Design the lower half of a small pump's casing, which collects 160 l/min from an impeller and leads it to an outlet in a pool cleaner's side, at up to 9 kPa. Datum: the pump's upright axis, at the joint with the upper half. The impeller is 52 mm across, its underside at 13 mm below the joint, and turns anticlockwise seen from above on a 5 mm shaft. Below stands a cover with bosses for 3.5 mm screws, 22 mm under the joint, at radii of 42.3, 47.5, 52.3 and 56.3 mm and angles of 150, 235, 315 and 20 degrees from straight ahead, counted to the left. Its 14 mm seat holds a shaft seal whose top lies at 28.5 mm. The side's skin is 78 mm to the left at the joint and 98 mm at 30 mm below it; its opening lies 18 to 56 mm behind the axis at joint level. 30,000 a year.

Splitting the casing at mid-height lets the impeller and its nut go on after this half is in place, and both halves leave a mould straight. ABS with 2 mm walls is ample for 9 kPa.

The scroll starts 33.5 mm from the axis, 7.5 mm clear of the impeller, and grows to 52 mm as it gathers water. It runs into a duct 29 mm wide, 15 mm deep in this half, that heads outward and rearward, 49 degrees back from straight out. With the upper half the throat is 29 x 30 mm, so the water moves at 3.1 m/s. Toward the side the duct deepens to slow it, and its end follows the skin 1 mm behind it.

The floor lies 2 mm under the impeller. From it a sleeve, 13.9 mm at its root, reaches into the cover's seat. It centres the casing and ends 0.1 mm over the seal, so the seal can't creep out. Four lugs stand on the cover's bosses, with holes for long screws through both halves, 4.4 mm at the joint and 3.6 mm at the foot. That foot is too tight: it gives a 3.5 mm screw 0.1 mm of play, less than two mouldings scatter over bosses up to 99 mm apart, so screws would cut into the lugs. The holes' taper must come down from 1 degree to 0.5, which leaves 4.0 mm at the foot.

The part in FreeCAD (millimetres):

```python
"""Left volute base, in the robot's frame: x forward, y left, z up. The pump's axis stands at x = 60, y = 62; the joint with the upper half lies at z = 180."""

import math
import FreeCAD as App
import Part
from FreeCAD import Vector

TAPER = 1
SIDES = (1, -1)  # left, right
FAR = 300


def polar(centre, radius, angle):
    return centre[0] + radius * math.cos(math.radians(angle)), centre[1] + radius * math.sin(math.radians(angle))


DUCT_Y = 160
HOUSING_Z = (25, 143)
HOUSING_WALL = 3
LID_TOP = HOUSING_Z[1] + HOUSING_WALL
PUMP_AT = (60, 62)
PUMP_Z = 180
PUMP_SEAL = (14, 5)
SCROLL_R, TONGUE_ANGLE, DUCT_HEADING, DUCT_OFFSET, DUCT_HALF, DUCT_L = (33.5, 52), 100, 135, 28.5, 16.5, 140
MOUTH = [(FAR, 33), (30, 33), (17, 25), (1, 0)]  # the duct's rear wall turns out along the outlet's edge
MOUTH_FRONT = 38  # and so does its front wall
VOLUTE_WALL, VOLUTE_HALF, MOUTH_HALF, FLARE, VOLUTE_LUGS, VOLUTE_SEAT = 2, 15, 31, (38, 98), (150, 235, 315, 380), 158
MIDDLE = 3.5

XY = App.Placement()
YZ = App.Placement(Vector(0, 0, 0), App.Rotation(Vector(1, 1, 1), 120))
UPRIGHT = App.Rotation(Vector(1, 0, 0), 90)


def lean(depth, draft=TAPER):
    return abs(depth) * math.tan(math.radians(draft))


def both(half):
    """An outline from its left half; corners on the middle line stand once."""
    return half + [(u, -v, *rest) for u, v, *rest in half[::-1] if v]


def outline(corners, grow=0, height=0, plane=XY):
    """A closed wire through rounded corners, moved out by grow, at a height over a plane."""
    points = [Vector(c[0], c[1], 0) for c in corners]
    hand = math.copysign(1, sum(a.cross(b).z for a, b in zip(points, points[1:] + points[:1])))
    marks = []
    for k, corner in enumerate(points):
        into = (corner - points[k - 1]).normalize()
        out = (points[(k + 1) % len(points)] - corner).normalize()
        turn = math.atan2(into.cross(out).z, into.dot(out))
        mitre = Vector(into.y + out.y, -into.x - out.x, 0).normalize()
        point = corner + mitre * (hand * grow / math.cos(turn / 2))
        radius = 0
        if len(corners[k]) > 2 and corners[k][2]:
            radius = max(corners[k][2] + grow * math.copysign(1, turn * hand), 0.2)
        reach, sag = radius * abs(math.tan(turn / 2)), radius * (1 / math.cos(turn / 2) - 1)
        marks.append((point - into * reach, point - mitre * math.copysign(sag, turn), point + out * reach))
    edges = []
    for (start, middle, end), following in zip(marks, marks[1:] + marks[:1]):
        if (end - start).Length > 1e-6:
            edges.append(Part.Arc(start, middle, end).toShape())
        if (following[0] - end).Length > 1e-6:
            edges.append(Part.LineSegment(end, following[0]).toShape())
    wire = Part.Wire(edges)
    wire.Placement = plane * App.Placement(Vector(0, 0, height), App.Rotation())
    return wire


def prism(corners, start, end, draft=TAPER, grow=0, plane=XY):
    """An outline drawn from one height to another; it narrows by the draft on its way."""
    first = outline(corners, grow, start, plane)
    if not draft:
        return Part.Face(first).extrude(plane.Rotation.multVec(Vector(0, 0, end - start)))
    last = outline(corners, grow - lean(end - start, draft), end, plane)
    return Part.makeLoft([first, last], True, True)


def cone(d, start, end, at=(0, 0)):
    """A boss or hole of diameter d at start; it narrows by the taper toward end."""
    length = abs(end - start)
    return Part.makeCone(d / 2, d / 2 - lean(length), length, Vector(*at, start), Vector(0, 0, math.copysign(1, end - start)))


def sharp_edges(solid):
    """Where two faces meet in a corner, each with its middle."""
    found = []
    for edge in solid.Edges:
        faces = solid.ancestorsOfType(edge, Part.Face)
        if len(faces) != 2:
            continue
        middle = edge.valueAt(edge.getParameterByLength(edge.Length / 2))
        a, b = (face.normalAt(*face.Surface.parameter(middle)) for face in faces)
        if a.cross(b).Length > 0.5:
            found.append((edge, middle))
    return found


def rounded(shape, where, radius):
    """Rounds the corners whose middles pass a test. A room's outside corners become the fillets of the walls round it."""
    solid = shape.Solids[0]
    return solid.makeFillet(radius, [edge for edge, middle in sharp_edges(solid) if where(middle)])


def scroll_r(angle):
    return SCROLL_R[0] + (SCROLL_R[1] - SCROLL_R[0]) * (angle - TONGUE_ANGLE) / (DUCT_HEADING + 270 - TONGUE_ANGLE)


LUG_PLACES = [polar(PUMP_AT, scroll_r(angle) + 5.8, angle) for angle in VOLUTE_LUGS]
PUMP_SEAL_Z = LID_TOP + 0.5
DUCT = App.Placement(Vector(*PUMP_AT, PUMP_Z), App.Rotation(Vector(0, 0, 1), DUCT_HEADING) * UPRIGHT)  # x along the duct, y up or down


def volute_room(grow=0):
    """The left volute's passage below its parting."""
    steps, last = 10, DUCT_HEADING + 270
    step = (last - TONGUE_ANGLE) / steps
    angles = [TONGUE_ANGLE + (k + 0.5) * step for k in range(steps)]
    scroll = [(*polar(PUMP_AT, scroll_r(a) / math.cos(math.radians(step / 2)), a), (0.08 if a == angles[0] else 0.8) * scroll_r(a)) for a in angles]
    front, rear = (polar(PUMP_AT, DUCT_OFFSET + side * DUCT_HALF, DUCT_HEADING - 90) for side in SIDES)
    bend = polar(front, (MOUTH_FRONT - front[0]) / math.cos(math.radians(DUCT_HEADING)), DUCT_HEADING)
    end = polar(rear, DUCT_L, DUCT_HEADING)
    mouth = [(*bend, 8), (bend[0], end[1]), end]
    plan = [(*polar(PUMP_AT, SCROLL_R[0], TONGUE_ANGLE), 1 + 1.1 * grow), *scroll, *mouth]
    heights = [(-80, VOLUTE_HALF), (FLARE[0], VOLUTE_HALF, 30), (FLARE[1], MOUTH_HALF, 30), (150, MOUTH_HALF)]
    outlet = prism(both(MOUTH), -FAR, FAR, 0, grow, App.Placement(Vector(0, 0, PUMP_Z), UPRIGHT))
    top = PUMP_Z if grow else PUMP_Z + 1
    room = prism(plan, top, PUMP_Z - 40, TAPER, grow)
    return room.common(prism(both(heights), -80, 80, 0, grow, DUCT)).common(outlet)


def beyond_mouth():
    """What is cut off the duct, so that it ends 1 behind the side's skin."""
    return prism([(139.3, PUMP_Z), (140, PUMP_Z - 5), (159, PUMP_Z - 30), (DUCT_Y, PUMP_Z - 40), (FAR, PUMP_Z - 40), (FAR, PUMP_Z + 40), (159.5, PUMP_Z + 40)], -60, 80, 0, plane=YZ)


def volute(lug_end):
    """One shell with its screw lugs."""
    lugs = []
    for at, angle in zip(LUG_PLACES, VOLUTE_LUGS):
        place = App.Placement(Vector(*at, 0), App.Rotation(Vector(0, 0, 1), angle))
        lugs.append(prism([(-7, -4.1), (4.1, -4.1, 3.6), (4.1, 4.1, 3.6), (-7, 4.1)], PUMP_Z, lug_end, TAPER, plane=place))
    shell = volute_room(VOLUTE_WALL).multiFuse(lugs).removeSplitter()
    passage = rounded(volute_room(), lambda at: at.z < PUMP_Z - 0.1 and at.y < DUCT_Y, VOLUTE_WALL / 2)
    for tool in [passage, beyond_mouth(), *(cone(MIDDLE + 0.9, PUMP_Z, lug_end, at) for at in LUG_PLACES)]:
        shell = shell.cut(tool)
    return shell


floor = PUMP_Z - VOLUTE_HALF
base = volute(VOLUTE_SEAT)
base = base.fuse(cone(PUMP_SEAL[0] - 0.1, floor - 1, PUMP_SEAL_Z + PUMP_SEAL[1] + 0.1, PUMP_AT))  # pilots in the cover and keeps the seal in
base = base.removeSplitter()
base = base.cut(cone(9, floor + 1, LID_TOP, PUMP_AT))

result = base
Part.show(result)
```
